- Turns a crank through a preloaded spring, so that a handle can travel on after the crank has stopped. 3,000 a year, indoors.
- Datum: shaft axis; z = 0 at this part's underside.
- Shaft: 12 mm diameter with two flats 9 mm apart, facing 90° and 270°, up to z = 2.1. It must drive this part.
- The crank lies at z = 2.1 to 4.1, free on the shaft. At 90° it has a notch 15.8 mm wide, open outward from 10 mm, to limit the overtravel to 20° each way.
- The spring, 14 mm outside, 10 mm bore, 29 mm fitted, lies across the 180° line, 19 mm from the axis, half in each part. Its force is 98 N, rising to 190 N.
- A bearing plate lies at z = 12.
- Hand torque up to 6 N m.

One spring must resist turning both ways. It sits in a window of 29 x 17.8 mm that matches the crank's: whichever way the two parts turn, opposite window ends squeeze it. A prong 2.5 mm deep at each end enters the coil and holds it.

The part is 2 mm S355, laser cut with one bend. The bars at the window's ends are 4 mm wide. Even with no help from the outer web, 190 N at 7.5 mm gives 267 MPa, below yield.

The hole has matching flats, 9.15 mm apart. At 6 N m their edges see about 300 MPa.

A tab 5 mm wide stands up through the crank's notch, 14 to 16 mm from the axis, and meets its side after 20°. By then the spring leans outward and its force acts 21.2 mm from the axis. It carries 4.0 N m, so the tab takes the other 2.0 N m, about 140 N, or 100 MPa of bending at its root. It ends at z = 10, clear of the bearing plate.

The part in build123d (millimetres):

```python
"""Driver."""

from build123d import *

ADD, CUT, KEEP = Mode.ADD, Mode.SUBTRACT, Mode.INTERSECT
DRAFT = 1
OP_T = 2
CUSHION_R = 19
CUSHION_L = 29
FLATS = 9


def drafted(sketch, z0, z1, mode=ADD, draft=DRAFT):
    """The sketch at z0, narrowing toward z1."""
    for face in sketch.faces():
        face = face if face.normal_at().Z > 0 else -face
        solid = extrude(face, abs(z1 - z0), taper=draft, mode=Mode.PRIVATE)
        add(Pos(Z=z0) * (solid if z1 > z0 else solid.mirror(Plane.XY)), mode=mode)


def block(x0, x1, y0, y1, z0, z1, mode=ADD, r=0, draft=DRAFT):
    with BuildSketch() as plan, Locations(((x0 + x1) / 2, (y0 + y1) / 2)):
        Rectangle(abs(x1 - x0), abs(y1 - y0))
        if r:
            fillet(plan.vertices(), r)
    drafted(plan.sketch, z0, z1, mode, draft)


def outline(points, r=0):
    with BuildSketch() as plan:
        Polygon(*points, align=None)
        if r:
            fillet(plan.vertices(), r)
    return plan.sketch


def prism(points, lo, hi, mode=ADD, plane=Plane.XY, r=0):
    extrude(plane.offset(lo) * outline(points, r), hi - lo, dir=plane.z_dir, mode=mode)


def slab(x0, x1, y0, y1, z0, z1, mode=ADD, r=0):
    block(x0, x1, y0, y1, z0, z1, mode, r, draft=0)


def bent(points, t, lo, hi, plane=Plane.YZ, r=None):
    """Sheet of thickness t along a middle line, with inside radius r."""
    with BuildSketch(plane.offset(lo)) as section:
        with BuildLine():
            middle = Wire(FilletPolyline(*points, radius=(r or t) + t / 2, mode=Mode.PRIVATE).edges())
            add(middle.offset_2d(t / 2, side=Side.LEFT))
        make_face()
        add(Face(middle.offset_2d(t / 2, side=Side.RIGHT)))
    extrude(section.sketch, hi - lo, dir=plane.z_dir)


def both(points):
    """A right half and its mirror image."""
    return [*points, *[(-u, v) for u, v in reversed(points)]]


def cushion_ear():
    """The window, with a prong at each end, in which crank and driver share the overtravel spring."""
    x, y = -CUSHION_R, CUSHION_L / 2
    inner, outer = x + 7.5, x - 10.3  # the squeezed spring leans outward
    prism([(u, v) for v, u in both([(9, 0), (y + 4, inner + 2), (y + 4, outer - 2.2)])], 0, OP_T, r=3)
    prism([(u, v) for v, u in both([(y, inner), (y, x + 4), (y - 2.5, x + 3.5), (y - 2.5, x - 3.5), (y, x - 4), (y, outer)])], 0, OP_T, CUT)


with BuildPart() as p:
    cushion_ear()
    slab(-10, 10, -10, 10, 0, OP_T, r=4)
    slab(-6, 0, 10, 20, 0, OP_T, CUT)
    bent([(8, OP_T / 2), (15, OP_T / 2), (15, 10)], OP_T, -2.5, 2.5)
    with BuildSketch():  # keyed on the shaft's flats
        Circle(6.08)
        Rectangle(14, FLATS + 0.15, mode=KEEP)
    extrude(amount=OP_T, mode=CUT)

result = p.part
```
